- Throws drips from rear hose ports clear of a louvred cover below them.
- Datum: the lower edge of the stainless rear wall that carries the ports, on its outer face. The wall is 1 mm thick and 892 mm wide.
- The cover below is flush with this face. Its top edge is 2 mm below datum, its louvres stand 5 mm proud, and reset buttons near its foot stand 10.5 mm proud.
- The cover must still come off with this part in place; it can drop 3 mm once unscrewed.
- Bolt heads on the wall start 23.5 mm above datum.
- Ports are 40 mm above datum and end 21 mm out.
- Water drips, wiping hands.
- 100 a year.

This is a small roof over the joint between wall and cover. A strip of 1 mm 304 with one bend is enough. It matches the wall, so it can be spot welded to it on a bead of sealer.

The upright lap runs from 7 to 20 mm above datum, which keeps it 3.5 mm below the bolt heads. From the bend the strip slopes out 20 mm and down 11, about 29 degrees, so water runs off and falls 9.5 mm beyond the buttons and 15 mm beyond the louvres.

The tip ends 4 mm below datum. It overlaps the cover's top edge by 2 mm, which keeps splashes out of the joint, yet the cover clears it after dropping 3 mm.

The strip is 860 mm long. Its two outer corners are rounded by 4 mm, because hands reach past them to the hoses.

The part in build123d (millimetres):

```python
"""Drip edge. Its origin lies on the wall's outer face, 7 above the datum; y points out and z up. EAVE_ZS are heights above the bench, where the datum is at 180."""

from build123d import *

WIDTH = 900
RETURN = 20
FLANGE_CORNER = 4
TRAY_T = 1
EAVE_REACH, EAVE_ZS = 20, (176, 187, 200)


def across(x):
    return Plane.YZ.offset(x)


def section(plane, points, t):
    """The section of a folded sheet: one face runs through the points, the metal lies to its right, the inside radius is t."""
    face = [Vector(p) for p in points]
    ways = [(b - a).normalized() for a, b in zip(face, face[1:])]
    rights = [Vector(w.Y, -w.X) for w in ways]
    back = [p + (m + n) * (t / (1 + m.dot(n))) for p, m, n in zip(face, rights[:1] + rights, rights + rights[-1:])]
    radii = [2 * t if a.cross(b).Z < 0 else t for a, b in zip(ways, ways[1:])]
    with BuildSketch(plane) as sketch:
        with BuildLine():
            FilletPolyline(*face, radius=radii)
            FilletPolyline(*back, radius=[3 * t - r for r in radii])
            Line(face[0], back[0])
            Line(face[-1], back[-1])
        make_face()
    return sketch.sketch


def fold(plane, points, t, length):
    """A folded strip, centred on the plane."""
    extrude(section(plane, points, t), amount=length / 2, both=True)


# Spot welded to the stainless rear wall on a bead of sealer, it roofs the cover's top: a drip from the ports falls clear of louvres and reset buttons
tip, knee, top = EAVE_ZS
with BuildPart() as edge:
    fold(across(0), [(EAVE_REACH, tip - knee), (0, 0), (0, top - knee)], TRAY_T, WIDTH - 2 * RETURN)
    fillet(edge.edges().filter_by(lambda e: abs(e.length - TRAY_T) < 0.01).group_by(Axis.Y)[-1], FLANGE_CORNER)

result = edge.part
```
